- One of four columns that carry the upper frame of a mobile robot, with a tall mast on it, above the floor plate.
- Datum: the floor plate's upper face. The frame rail's underside lies 114 mm above it.
- Both neighbours have a 5.5 mm hole on the column's axis. The M5 screws through them reach 11.2 mm into the column at each end.
- The rail above is 20 mm wide.
- Worst load, from a push on the mast: 105 N of pull or thrust along the axis, with 13 N sideways at the top.
- Dry, indoors, inside the body.
- 80 a year.

The loads are small: 13 N over 114 mm is 1.5 N m at the foot. What matters is a square end and a good thread at both ends.

A piece of 20 × 20 T-slot profile gives both with almost no work. It is as wide as the rail above. Its 4.2 mm core hole is already the tapping size for M5, so the piece is sawn to 114 mm and tapped, with nothing to drill. The threads run 14 mm deep, which leaves 2.8 mm beyond the screws' 11.2 mm.

In bending, the section modulus of about 700 mm³ brings the stress to some 2 MPa. Aluminium 6063-T6 needs no coating in a dry body. Both ends are the same, so the leg can't be fitted upside down.

The part in build123d (millimetres):

```python
"""Leg. It is drawn lying along x, with its middle at the origin: the foot, on the floor plate, is at x = -57, and the top, under the rail, at x = 57."""

from build123d import *

WALL_H = 134
CLEAR = {3: 3.4, 4: 4.5, 5: 5.5, 6: 6.6, 8: 9}  # clearance holes
RAIL = 20
RAIL_SLOT = (6.2, 1.6, 11.2, 6.1, 4.2)  # opening, lip, chamber, depth, core hole
LEG_L = WALL_H - RAIL
HEAD_BORE, HEAD_DEPTH, END_THREAD = 9, 6.2, 14  # counterbores for M5 heads; tapped ends


def slot_section(size, slot):
    """A square T-slot profile with four slots and a core hole."""
    opening, lip, chamber, depth, core = slot
    face, floor = size / 2, size / 2 - depth
    web = 0.055 * size
    right = [(opening / 2, face), (opening / 2, face - lip), (chamber / 2, face - lip), (chamber / 2, chamber / 2 + web), (floor - web, floor)]
    with BuildSketch() as section:
        RectangleRounded(size, size, 0.075 * size)
        with PolarLocations(0, 4):
            Polygon(*reversed(right), *[(-x, y) for x, y in right], align=None, mode=Mode.SUBTRACT)
        Circle(core / 2, mode=Mode.SUBTRACT)
    return section.sketch


def drill(places, d, depth=None):
    """Holes in the part that is being built, along each place's -z, or right through."""
    for place in places:
        add(place * (Solid.make_cylinder(d / 2, depth, Plane.XY.offset(-depth)) if depth else Solid.make_cylinder(d / 2, 400, Plane.XY.offset(-200))), mode=Mode.SUBTRACT)


length = LEG_L
tapped = True
down = ()
across = ()

with BuildPart() as rail:
    extrude(Plane.YZ * slot_section(RAIL, RAIL_SLOT), length / 2, both=True)
    if tapped:
        drill([Rot(0, a, 0) * Pos(0, 0, length / 2) for a in (90, -90)], 5, END_THREAD)
    mouths = [Pos(x, 0, RAIL / 2) for x in down] + [Pos(x, RAIL / 2, 0) * Rot(-90, 0, 0) for x in across]
    drill(mouths, CLEAR[5], RAIL)
    drill(mouths, HEAD_BORE, HEAD_DEPTH)

result = rail.part
```
